Grease must stay in the output bearing of a robot-joint gearbox, in any attitude, between a fixed ring and a turning hub. Heights run outward from the shoulder of the fixed ring's seat; grease is on the shoulder's side.

- Seat: 67.5 mm bore, 4 mm deep, with a 0.5 mm corner radius and a 0.6 mm lead-in. The seal is pressed in and must not stand out.
- Hub: ground 59 mm land from -1 to 1.1; below -1 it steps out to 61.8 mm.
- A steel case stiffens the seal: a cup 65.9 mm outside, 2.3 mm high and 0.4 mm thick, open toward the shoulder, with a 61.8 mm hole in its floor. Its open edge is at 0.3.
- Hub speed up to 141 rpm.
- 0 to 40 °C, indoors.
- Quantity: 6,000 a year.

At 141 rpm the 59 mm land runs at only 0.44 m/s, so nitrile will do in grease at these temperatures. It is compression moulded round the steel case, which the mould's core centres.

The rubber is 67.8 mm outside. Pressed into the 67.5 mm seat, the layer outside the case is squeezed from 0.95 to 0.8 mm, or 16%, which seals and holds it. A 0.5 mm bevel clears the seat's corner radius.

The lip is 58.4 mm free, so the land stretches it by 0.3 mm a side. It leans toward the grease and touches between heights 0.4 and 0.65, well inside the ground land.

The seal is 3.7 mm wide and ends 0.3 mm below the ring's face. Its front has an outer bead, a flat sunk 0.3 mm and eight shallow pockets; under these 0.4 mm of rubber still covers the case.

CAD program (build123d, mm):

```python
"""Lip seal. Rubber over a steel case. The lip leans in toward the grease, and is drawn into its track."""

from build123d import *

EDGE = 0.4
SMALL_EDGE = 0.25
SEAL_D = 67.5
SEAT_R = 0.5
SPLINE_D = 59  # the gear on the hub's front, which is as wide as the land
LAND_D = SPLINE_D
SEAL_W = 3.7
SEAL_PRESS, LIP_PRELOAD = 0.15, 0.3  # a side; the rubber outside the case is squeezed 16%
BEAD_R, FLAT_SUNK, FLAT_INNER_R = 32.9, 0.3, 31.1
LIP_AT, LIP_T = 0.4, 0.8
POCKETS, POCKET_R, POCKET_L, POCKET_W, POCKET_DEPTH = 8, 31.9, 3.9, 1.1, 0.4
CASE_D, CASE_BORE_D, CASE_T, CASE_H, CASE_BEND_R = 65.9, 61.8, 0.4, 2.3, 0.8
CASE_AT = 0.3  # keeps its trimmed edge off the ring's shoulder


def half_section(corners):
    """A half section to revolve about z, from (r, z) corners; a third number breaks that corner, or rounds it if negative."""
    with BuildSketch() as sketch:
        Polygon(*[c[:2] for c in corners], align=None)
        for r, z, size in (c for c in corners if len(c) == 3):
            corner = sketch.vertices().sort_by_distance((r, z, 0))[0]
            chamfer(corner, size) if size > 0 else fillet(corner, -size)
    return Plane.XZ * sketch.sketch


def make_seal_case():
    outside, inside = CASE_D / 2, CASE_D / 2 - CASE_T
    half = half_section([(inside, 0), (outside, 0), (outside, CASE_H, -CASE_BEND_R - CASE_T), (CASE_BORE_D / 2, CASE_H),
                         (CASE_BORE_D / 2, CASE_H - CASE_T), (inside, CASE_H - CASE_T, -CASE_BEND_R)])
    with BuildPart() as case:
        revolve(half, Axis.Z)
    return case.part


outside, lip, flat = SEAL_D / 2 + SEAL_PRESS, LAND_D / 2 - LIP_PRELOAD, SEAL_W - FLAT_SUNK
inside, under, heel = CASE_D / 2 - CASE_T, CASE_AT + CASE_H - CASE_T, CASE_BORE_D / 2
half = half_section([(inside, CASE_AT), (CASE_D / 2, CASE_AT), (CASE_D / 2, 0), (outside, 0, SEAT_R), (outside, SEAL_W, -SMALL_EDGE), (BEAD_R, SEAL_W), (BEAD_R - FLAT_SUNK, flat),
                     (FLAT_INNER_R, flat), (FLAT_INNER_R - FLAT_SUNK / 2, flat + FLAT_SUNK / 2), (heel - LIP_T, flat + FLAT_SUNK / 2, -EDGE),
                     (heel - LIP_T, under), (lip, LIP_AT + SMALL_EDGE), (lip, LIP_AT), (lip + SMALL_EDGE, LIP_AT - EDGE),
                     (lip + LIP_T, LIP_AT - EDGE), (heel, under), (inside, under, -CASE_BEND_R)])
case = make_seal_case()
with BuildPart() as seal:
    revolve(half, Axis.Z)
    with Locations((0, 0, CASE_AT)):
        add(case, mode=Mode.SUBTRACT)
    with BuildSketch(Plane.XY.offset(flat - POCKET_DEPTH)):
        with PolarLocations(POCKET_R, POCKETS):
            Rectangle(POCKET_W, POCKET_L)
    extrude(amount=SEAL_W, mode=Mode.SUBTRACT)

result = seal.part
```
